Where a capacitor's cable leaves its housing on a vacuum pump, it needs a smooth way out and something to hold it. Datum: the housing's outer surface at the outlet, measured outward along the cable.

- Housing: round, about 50 mm across, with the outlet square to its axis; plastic wall about 3.9 mm thick with a 9 mm hole; the piece is glued in.
- Cable: round, 5.7 mm. A cable tie must hold it inside the housing, about 7 mm in, so that a tug doesn't reach the terminals.
- Rubber boot: 11 mm outside, 8 mm bore, 8 mm long, pushed on from the outer end. It must stop with its near end at 15 and stay on.
- The pump's cover lies at 19.7; only the boot and the cable enter it.
- Mains cable: the material must put itself out if it burns.
- Indoors, 5 to 40 °C.
- Yearly need: 4,000.

The piece is a tube with a different job at each end. It is moulded in PC-ABS V0, which puts itself out and glues well to a plastic housing. The mould parts along the axis, and two core pins meet inside. The bore is 6 mm where they meet, 0.15 mm a side over the cable, and widens toward both ends by its draft.

An 8.9 mm spigot, 5 mm long, fills the housing's hole. Half of the tube then carries on for another 6 mm as a tongue, and the cable is tied to it there. A flat 13 mm collar rests on the housing's surface. As the housing is round, it touches along a line and stands up to 0.9 mm off at two sides; the glue round the spigot holds the piece.

Outside, a rounded 13 mm bead ends at 15 mm and stops the boot. The tail beyond it is 8.5 mm across and 4 mm long. It stretches the boot's bore by 0.5 mm, which holds it on, and ends 0.7 mm short of the cover. Next to the collar the tube narrows to 8 mm.

CAD program (CadQuery, mm):

```python
"""Nipple."""

from math import radians, tan
import cadquery as cq

DRAFT = 0.6  # moulded sides lean
LEAN = tan(radians(DRAFT))
NIPPLE_D = 13
NIPPLE_WAIST = 9.5
NIPPLE_NECK = 8
NIPPLE_L = 15
NIPPLE_BORE, NIPPLE_HOLE, NIPPLE_SPIGOT, TONGUE_L, TAIL_D, TAIL_L = 6, 9, 5, 6, 8.5, 4


def turned(*profile):
    """A solid of revolution about z, from (radius, z) corners."""
    return cq.Workplane("XZ").polyline(profile).close().revolve(360, (0, 0), (0, 1))


def nipple_pin(end):
    """The bore from the neck to one end, with its draft."""
    r, neck = NIPPLE_BORE / 2, 4
    return turned((0, neck), (r, neck), (r + abs(end - neck) * LEAN, end), (0, end))


r, waist, neck, spigot, tail, tip = NIPPLE_D / 2, NIPPLE_WAIST / 2, NIPPLE_NECK / 2, NIPPLE_HOLE / 2 - 0.05, TAIL_D / 2, -NIPPLE_SPIGOT - TONGUE_L
nipple = (
    cq.Workplane("XY", origin=(0, 0, NIPPLE_L - 5))
    .circle(r)
    .extrude(5)
    .edges("%CIRCLE")
    .fillet(1.5)
)
nipple = nipple.union(
    turned((0, tip), (spigot, tip), (spigot, 0), (r, 0), (r, 1), (neck, 3), (neck, 4.5), (waist, 4.5), (waist, NIPPLE_L - 1),
           (tail, NIPPLE_L - 1), (tail, NIPPLE_L + TAIL_L - 1), (tail - 0.2, NIPPLE_L + TAIL_L), (0, NIPPLE_L + TAIL_L))
)
nipple = nipple.cut(nipple_pin(tip)).cut(nipple_pin(NIPPLE_L + TAIL_L))
# leaves a tongue that the lead is tied to
nipple = nipple.cut(
    cq.Workplane("XY", origin=(-NIPPLE_D, 0, tip))
    .box(NIPPLE_D, NIPPLE_D, TONGUE_L, centered=(False, True, False))
)

result = nipple
```
